A benchtop instrument of up to 55 kg is carried by slings in four eyes that draw out from under it, so that no hand goes beneath.

- x points out of the machine from the middle of a guide rail, 80 mm long and 20 mm wide. z = 0 is the rail's underside.
- The eye slides along x under the rail on two shoulder screws, at x = -30 and 10. Their shoulders are 8 mm across and stand out 4.8 mm, of which a wave washer takes 0.8 mm.
- Both ends of the travel stop on these screws.
- The machine's side is at x = 48, its lower edge at z = 0.5. Pushed in, the eye stays inside. Drawn out, it takes a 25 mm sling outside the side.
- The bench is 11.5 mm below the rail.
- Uneven lifting may put the whole weight, 540 N, on one eye. It must not stay bent.
- Dry laboratory; 240 a year.

The eye is a flat lever: the sling lifts its tip, the rail's end holds it down, and its tail hangs on the inner screw. I cut it by laser from 4 mm S235, which fills the space between rail and washer, then tumble and zinc plate it.

The guide slot is 83 mm long: 40 mm between the screws, 35 mm of travel and one shoulder. It is 8.4 mm wide, for easy sliding. Pushed in, the tip lies 6 mm inside the machine's side. Drawn out, the 10 x 26 mm sling opening starts 11 mm beyond it.

The pushed-in eye gives a finger no hold: only 11.5 - 4 = 7.5 mm is free beneath it, and the opening's outer edge lies 14 mm inside the side. So I send a pull hook of 2 mm wire with each machine, a loose piece to be kept with the slings. It is 5 mm high over its turned-up end, and passes under the tip with 1.5 mm to spare even where the rubber feet have settled by 1 mm. Its end then rises 5 - 2 = 3 mm into the opening, which is 4 mm deep under the rail, and draws the eye out.

The width of 40 mm comes from the load. At the rail's end the slot leaves 31.6 mm, with a section modulus of 31.6 x 4² / 6 = 84.3 mm³. The sling pulls 33 mm further out, so the whole weight gives 540 x 33 / 84.3 = 211 MPa, below the steel's 235. A 3.5 mm plate would reach 276 MPa and stay bent.

CAD program (CadQuery, mm):

```python
"""Lifting eye. Pushed in. Drawn out, it bears on the end of its rail and hangs on the inner shoulder screw.

Here z = 0 is the eye's underside, 4 mm below the rail's.
"""

import cadquery as cq

EYE, EYE_T, EYE_TIP, EYE_TRAVEL = (120, 40, 8), 4, 42, 35
EYE_SLOT, EYE_BAR = (10, 26, 4), 8  # takes the hook of a carrying strap or a 25 mm sling, and the wire hook that draws the eye out
EYE_GUIDES, EYE_PLAY, EYE_SCREW = (-30, 10), 0.4, ((13, 3.1), (8, 6), (6, 9))  # DIN 923 M6 x 6: head, shoulder and thread


def slab(x, size, thickness):
    """A rounded rectangle (width, height, radius), centred on x and raised along the z axis."""
    width, height, radius = size
    return (
        cq.Workplane("XY", origin=(x, 0, 0))
        .box(width, height, thickness, centered=(True, True, False))
        .edges("|Z")
        .fillet(radius)
    )


inner, outer = EYE_GUIDES[0] - EYE_TRAVEL, EYE_GUIDES[1]
shoulder = EYE_SCREW[1][0]
guide = (
    cq.Workplane("XY", origin=((inner + outer) / 2, 0, 0))
    .slot2D(outer - inner + shoulder, shoulder + EYE_PLAY)
    .extrude(EYE_T)
)
eye = (
    slab(EYE_TIP - EYE[0] / 2, EYE, EYE_T)
    .cut(slab(EYE_TIP - EYE_BAR - EYE_SLOT[0] / 2, EYE_SLOT, EYE_T))
    .cut(guide)
)

result = eye
```
